A sprung needle holder hangs in the end of an arm, and needs a stop on top that keeps it from being pushed out downward.

The arm's end is 13 mm wide with a 0.5 mm bevel round its flat top, and has an 8.5 mm hole. Through it comes the holder's barrel, 8.44 mm across; level with the arm's top it steps down to 7.96 mm, with a wall of only 0.8, and goes on for 3.5 mm, the last 0.3 of it chamfered. A knurled nut's grip starts 8 mm above the arm. The stop goes on after the holder and its spring are in, from above, and is not taken off again.

Spring force is 5 N, and the holder can be pushed up 2 mm against it. If the needle sticks, the lift drive can add 26 N. The stop lands on the arm at every injection. Saline and diluted bleach drip on it. 400 a year.

A plain ring is enough if it is bonded to the barrel's upper end. The bore is 8.00 mm on 7.96, which leaves 0.02 mm all round for retaining compound. Over the 3.2 mm under the spigot's chamfer the joint has 80 mm², so 31 N stresses it to 0.39 MPa. A thread or a clip would weaken the thin spigot for no gain.

The ring is pushed down on the barrel's step, which sets its height without a gauge. The holder must be held up by its full 2 mm until the compound has set, or the spring draws the barrel down out of the wet ring. The compound goes into the ring's bore, so that the excess comes out on top and is wiped off: in the 0.03 mm between barrel and arm it would lock the holder. Its outside is 12.5 mm: it rests round the 8.5 mm hole and stays within the arm's 13 mm. It is 3.5 mm high and ends level with the spigot, well under the nut's grip. The top edge has a 0.5 mm chamfer for fingers.

Stainless 303 turns freely and stands the drips if they are rinsed off. The ring is turned, reamed and parted off in one chucking, which keeps bore and seat square.

The part in build123d (millimetres):

```python
"""Probe collar."""

import math
from build123d import *

def round_corners(face, corners):
    """The face with a radius at each corner (x, y, r)."""
    for x, y, r in corners:
        face = face.fillet_2d(r, [min(face.vertices(), key=lambda v: math.hypot(v.X - x, v.Y - y))])
    return face


def outline(*points):
    """A face through corners (x, y) or (x, y, radius); ("arc", x, y) between two corners bows that side through a point."""
    edges, corners = [], [p for p in points if p[0] != "arc"]
    for k, p in enumerate(points):
        q, r = points[(k + 1) % len(points)], points[(k + 2) % len(points)]
        if p[0] != "arc":
            edges.append(Edge.make_three_point_arc(p[:2], q[1:], r[:2]) if q[0] == "arc" else Edge.make_line(p[:2], q[:2]))
    face = round_corners(Face(Wire(edges)), [p for p in corners if len(p) > 2 and p[2] > 0])
    return face if face.normal_at().Z > 0 else -face


def turned(*points, mode=Mode.ADD, on=Plane.XY):
    """Revolves a profile of (radius, height) corners about a plane's normal."""
    return revolve(on * (Plane.XZ * outline(*points)), axis=Axis(on.origin, on.z_dir), mode=mode)


COLLAR_D = 12.5
COLLAR_T = 3.5
COLLAR_BORE = 8

r = COLLAR_D / 2
with BuildPart() as collar:
    turned((COLLAR_BORE / 2, 0), (r, 0), (r, COLLAR_T - 0.5), (r - 0.5, COLLAR_T), (COLLAR_BORE / 2, COLLAR_T))

result = collar.part
```
